- Job: carry charging current from a dock into a floor-cleaning robot, 19 V at 1.2 A.
- Datum: the outer face of the robot's rear wall at the contact's centre.
- The dock's sprung plate must meet the contact at least 1.5 mm proud of that face, even when the robot parks 10 mm off to one side.
- The robot arrives about 21° off the contact's axis, so the plate slides along it at every docking.
- An insulating plastic surround holds the contact in a round-ended window 32 mm long and 9 mm high. It needs at least 0.8 mm all round.
- The contact's rear edge may lie up to 2 mm behind the face. A lead 1.5 mm thick is soldered on from behind.
- Damp air and splashes from mop washing.
- 400,000 a year.

The plate slides on at an angle and may land 10 mm off, so the contact is a long, smooth dome without edges. It is 28 by 6 mm with round ends. A 2.2 mm radius round the top leaves a flat crown 23.6 mm long.

It stands 3.8 mm high from the back of its flange. With the flange 2 mm behind the wall's face, 1.8 mm is proud.

At 400,000 a year it is blanked and drawn from strip. Cartridge brass C260, 0.4 mm thick, takes this deep, narrow draw, conducts well and solders easily. Nickel plating resists rubbing and damp.

A flange 0.6 mm wide runs all round, for the plastic to grip. At 29.2 by 7.2 mm over the flange, 0.9 mm or more remains for the surround. The hollow back is open, so the lead is soldered inside the dome, where the joint takes no extra depth.

The model, in CadQuery:

```python
"""Charging contact. Z points out of the robot and starts at the back of the flange, 2 mm behind the wall's outer face."""

import cadquery as cq

CONTACT_L = 28
CONTACT_W = 6
CONTACT_H = 3.8
CONTACT_T = 0.4


def slot(length, width, z0, z1):
    return cq.Workplane("XY").workplane(offset=z0).slot2D(length, width).extrude(z1 - z0)


def contact_dome(inset):
    """Outside of the drawn contact, or with the sheet's thickness as inset its inside."""
    base = CONTACT_T - inset
    foot = cq.selectors.BoxSelector(
        (-CONTACT_L / 2 - 1, -CONTACT_W, base - 0.01),
        (CONTACT_L / 2 + 1, CONTACT_W, base + 0.01),
    )
    return (
        cq.Workplane("XY")
        .workplane(offset=-2)
        .rect(CONTACT_L + 8, CONTACT_W + 8)
        .extrude(base + 2)
        .union(slot(CONTACT_L - 2 * inset, CONTACT_W - 2 * inset, -1, CONTACT_H - inset))
        .faces(">Z")
        .edges()
        .fillet(2.2 - inset)
        .edges(foot)
        .fillet(0.4 + inset)
    )


trim = 0

contact = (
    contact_dome(0)
    .cut(contact_dome(CONTACT_T))
    .intersect(slot(CONTACT_L + 1.2 + trim, CONTACT_W + 1.2 + trim, -1, CONTACT_H + 1))
)

result = contact
```
